We need a long member outside each wheel rail of a climbing robot, tying rail, cross members and carrying handle together. Measure from its mid-length.

- Above: cross members at ±70 (M3) and handle feet at ±106 (M4, snug only, through plastic).
- Below: brackets at ±70 and ±106, and at ±202 (M3). Upper and lower neighbours are 8 mm apart.
- Beside: the rail's flat face, 5 mm from the line of the vertical screws. M3 screws cross horizontally at ±135 and ±171, at mid-height.

All M3 screws are tightened fully. At the strongest suction each cross member presses down with up to 45 N, and the rail screws carry that. There are 19 mm of room outside the rail and 452 mm lengthwise. Outdoor use; 20 a year.

Rectangular tube gives flat faces to all neighbours for little weight, and needs only a saw and a drill jig. The 8 mm height fills the given gap. The 10 mm width puts the vertical screws on the centre line. A length of 416 mm leaves 6 mm beyond the end screws.

For bending I take supports at ±135 and 45 N at ±70: 45 × 65 = 2.9 N m. With both walls drilled, the 0.8 mm wall section sees about 80 MPa, roughly half the yield of 6063-T6.

A fully tightened M3 screw would crush such thin walls. So each M3 hole is 3.4 mm in one wall and 5.1 mm in the other, where a loose sleeve slips in and takes the clamping force. The M4 holes are plain 4.5 mm, as those screws are only snug.

The model, in build123d:

```python
"""Side tube."""

from build123d import *

UP = (0, 0, 1)
BACK = (0, 1, 0)
HANG = (Align.CENTER, Align.CENTER, Align.MAX)
SIDES = (-1, 1)
m3_clear = 3.4
m4_clear = 4.5
bogie_y = 153  # middle of each pair of horizontal screws
rail_l = 416
shield_screw = 18
side_tube_w, side_tube_h, tube_wall = 10, 8, 0.8
corner_y = 202
sleeve_hole_d = 5.1
cross_y = 70
handle_screw_y = 106


def on(point, way=UP, x=None):
    """A place whose z points that way."""
    return Plane(origin=point, x_dir=x, z_dir=way).location


def drill(points, d, depth, way=UP):
    with Locations(*[on(p, way) for p in points]):
        Cylinder(d / 2, depth, align=HANG, mode=Mode.SUBTRACT)


shield_ys = [end * bogie_y + way * shield_screw for end in SIDES for way in SIDES]
side_tube_holes = [(end * y, d) for end in SIDES for y, d in ((cross_y, m3_clear), (handle_screw_y, m4_clear), (corner_y, m3_clear))]
side_sleeve_ys = [y for y, d in side_tube_holes if d == m3_clear]

with BuildPart() as tube:
    with BuildSketch(Plane.YZ):
        Rectangle(side_tube_w, side_tube_h)
        Rectangle(side_tube_w - 2 * tube_wall, side_tube_h - 2 * tube_wall, mode=Mode.SUBTRACT)
    extrude(amount=rail_l / 2, both=True)
    for y, d in side_tube_holes:
        drill([(y, 0, side_tube_h / 2)], d, side_tube_h)
    drill([(y, side_tube_w / 2, 0) for y in shield_ys], m3_clear, side_tube_w, BACK)
    drill([(y, 0, side_tube_h / 2) for y in side_sleeve_ys], sleeve_hole_d, tube_wall)
    drill([(y, side_tube_w / 2, 0) for y in shield_ys], sleeve_hole_d, tube_wall, BACK)

result = tube.part
```
